A thermal cut-out in a surge arrester needs a conductor that is soldered down for years and lifts off by itself when the solder melts at 138 °C. It is welded at one end to a copper face at x 4.0, y -14.4 to -9.4, and soldered at the other to a contact at x 2.8, 3.6 long and 12 high, centred at y 11.2 and z 64 (x across the web, y along it, z up). Between them stands a shutter from x 2.9 to 3.9 with its edge at y 8.25, bevelled from x 3.9 at y 7.2 to x 3.3 at the edge, pushing toward the contact with about 5 N. While soldered, the conductor must block it; once free, it must clear the shutter's face at x 3.9. It carries 25 kA 10/350, and 50,000 are needed each year.

Plain copper would relax, and spring steel would overheat in the surge. Beryllium copper of the CuNi2Be kind springs well and conducts half as well as copper.

The strip is 0.4 thick and 13 wide, so it covers the whole height of the contact. Its 5.2 mm² warms about 55 K at 156,000 A²s.

From the weld it runs over the shutter, rising 0.5 mm, then steps down 1.7 mm to the contact. That step stands in front of the shutter's edge and blocks it.

The shape here is the soldered one. The root bend is set 4.5 degrees further, which over 20 mm lifts the soldered end about 1.6 mm when the joint melts. The underside is lowest at the foot of the step, 18 mm out: there it rises 1.4 mm to x 4.2, 0.3 clear of the shutter. The bends have a 0.8 inner radius, twice the thickness. It is stamped, set on a multi-slide and tinned.

The part in build123d (millimetres):

```python
"""Disconnect strip."""

from cmath import phase
from math import cos
from build123d import *

DRAFT = 0.5
BLADE_Y = 16
BLADE_T = 1.2
BLADE_R = 1
WEB_X = (1.8, 2.8)
CONTACT_Y = 11.2
CONTACT_Z = 64
CONTACT_W = 3.6
BEND_Y = BLADE_Y - BLADE_T / 2 - BLADE_R  # the strip starts at -BEND_Y
STRIP_T = 0.4
STRIP_R = 0.8
STRIP_W = 13
STRIP_X = (WEB_X[1] + BLADE_T + STRIP_T / 2, WEB_X[1] + STRIP_T / 2)  # mid-thickness, on the copper face and on the contact
STRIP_LINE = [(STRIP_X[0], -BEND_Y), (STRIP_X[0], -8.6), (STRIP_X[0] + 0.5, 6.2), (STRIP_X[1], 9.2), (STRIP_X[1], CONTACT_Y + CONTACT_W / 2)]
PLANES = {"x": Plane.YZ, "y": Plane.XZ, "z": Plane.XY}


def about(middle, half):
    return (middle - half, middle + half)


def pad(axis, start, end, outline, taper=DRAFT, mode=Mode.ADD):
    """Sketches corners (u, v, radius) across an axis and extrudes them from start to end, narrowing by the draft."""
    way = Vector(*(float(axis == a) for a in "xyz"))
    area = sum(a[0] * b[1] - a[1] * b[0] for a, b in zip(outline, outline[1:] + outline[:1]))
    with BuildSketch(Plane(way * start, PLANES[axis].x_dir, PLANES[axis].z_dir)) as sketch:
        Polygon(*[p[:2] for p in outline[::1 if area > 0 else -1]], align=None)  # anticlockwise, also when mirrored
        for u, v, r in (p for p in outline if p[2:] and p[2]):
            fillet(sketch.vertices().sort_by_distance((u, v, 0))[0], r)
    return extrude(sketch.sketch, amount=abs(end - start), dir=way * (end - start), taper=taper, mode=mode)


def band(line, t, r):
    """The outline of a strip of thickness t that is bent along a centre line with the inner radius r."""
    points = [complex(*p) for p in line]
    ways = [(b - a) / abs(b - a) for a, b in zip(points, points[1:])]
    edges = {1: [], -1: []}
    for p, a, b in zip(points, ways[:1] + ways, ways + ways[-1:]):
        turn = round(phase(b / a), 9)
        for side in edges:
            q = p + side * 1j * (a + b) / abs(a + b) * t / 2 / cos(turn / 2)
            edges[side].append((q.real, q.imag, 0 if not turn else r if turn * side > 0 else r + t))
    return edges[1] + edges[-1][::-1]


with BuildPart() as strip:
    pad("z", *about(CONTACT_Z, STRIP_W / 2), band(STRIP_LINE, STRIP_T, STRIP_R), 0)

result = strip.part
```
